A lab module gets power and data through one round connector under its base plate. This part holds the connector.

The datum is on the plate's underside, in the plane of the connector's seat:
- Two M4 threads in the plate, 32 mm apart, 14 mm in front of the seat.
- The connector's axis is level, 16 mm below the plate and midway between the threads. It faces the rear.
- Its body is 16 mm across, with a 20 mm flange behind the seat and a 19 mm hexagon nut in front.
- 30 mm is free below the plate.
- Someone pushing a plug in may lean on it with 100 N.
- Indoors, dusty.
- Ten pieces a year.

The connector needs an upright face below a level plate, which is an angle: one laser-cut blank with one bend. 5052 takes the bend at a radius equal to its thickness.

The foot is 20 mm deep and 44 mm wide, with two 4.5 mm holes. The leg hangs 29 mm down and has a 16.2 mm hole for the connector's body, with 4.9 mm of metal left below it.

Pushing a plug in bends the sheet at the corner: 100 N × 15 mm = 1.5 N m. At 2 mm thick and 44 mm wide that is 51 MPa. Across the foot's two screw holes it is at most 64 MPa. Both are well below the sheet's yield.

The nut is 22 mm across its corners, so it reaches 11 mm up from the axis and stays clear of the foot and its bend. Anodising finishes the part.

CAD program (FreeCAD, mm):

```python
"""Socket bracket."""

import math

import FreeCAD as App
import Part
from FreeCAD import Vector

CLEAR = {2: 2.4, 3: 3.4, 4: 4.5, 5: 5.5, 6: 6.6}
BASE_Z = 30
INLET_Z = 14
INLET_W = 44
INLET_H = 29
INLET_T = 2
INLET_FOOT = 20
INLET_HOLE = 16.2
INLET_SCREW_X = 16
INLET_SCREW_Y = 14


def holes(shape, places, d, depth, normal=Vector(0, 0, 1)):
    """Holes that go from the plane against its normal."""
    return shape.cut([Part.makeCylinder(d / 2, depth, p, normal * -1) for p in places])


def bent_angle(foot, leg, t):
    """Section of a sheet angle in y and z, bent at a radius of its thickness: its outer corner at the origin, the foot toward -y, the leg toward -z."""
    inner = -2 * t + t * math.sqrt(0.5)
    outer = -2 * t + 2 * t * math.sqrt(0.5)
    foot_lines = Part.makePolygon([
        Vector(0, -2 * t, 0), Vector(0, -foot, 0), Vector(0, -foot, -t), Vector(0, -2 * t, -t)])
    inner_bend = Part.Arc(
        Vector(0, -2 * t, -t), Vector(0, inner, inner), Vector(0, -t, -2 * t)).toShape()
    leg_lines = Part.makePolygon([
        Vector(0, -t, -2 * t), Vector(0, -t, -leg), Vector(0, 0, -leg), Vector(0, 0, -2 * t)])
    outer_bend = Part.Arc(
        Vector(0, 0, -2 * t), Vector(0, outer, outer), Vector(0, -2 * t, 0)).toShape()
    return Part.Face(Part.Wire(foot_lines.Edges + [inner_bend] + leg_lines.Edges + [outer_bend]))


section = bent_angle(INLET_FOOT, INLET_H, INLET_T)
bracket = section.translated(Vector(-INLET_W / 2, 0, 0)).extrude(Vector(INLET_W, 0, 0))
bracket = holes(bracket, [Vector(side * INLET_SCREW_X, -INLET_SCREW_Y, 0) for side in (-1, 1)], CLEAR[4], INLET_T)
bracket = holes(bracket, [Vector(0, -INLET_T, INLET_Z - BASE_Z)], INLET_HOLE, INLET_T, Vector(0, -1, 0))

result = bracket
Part.show(result)
```
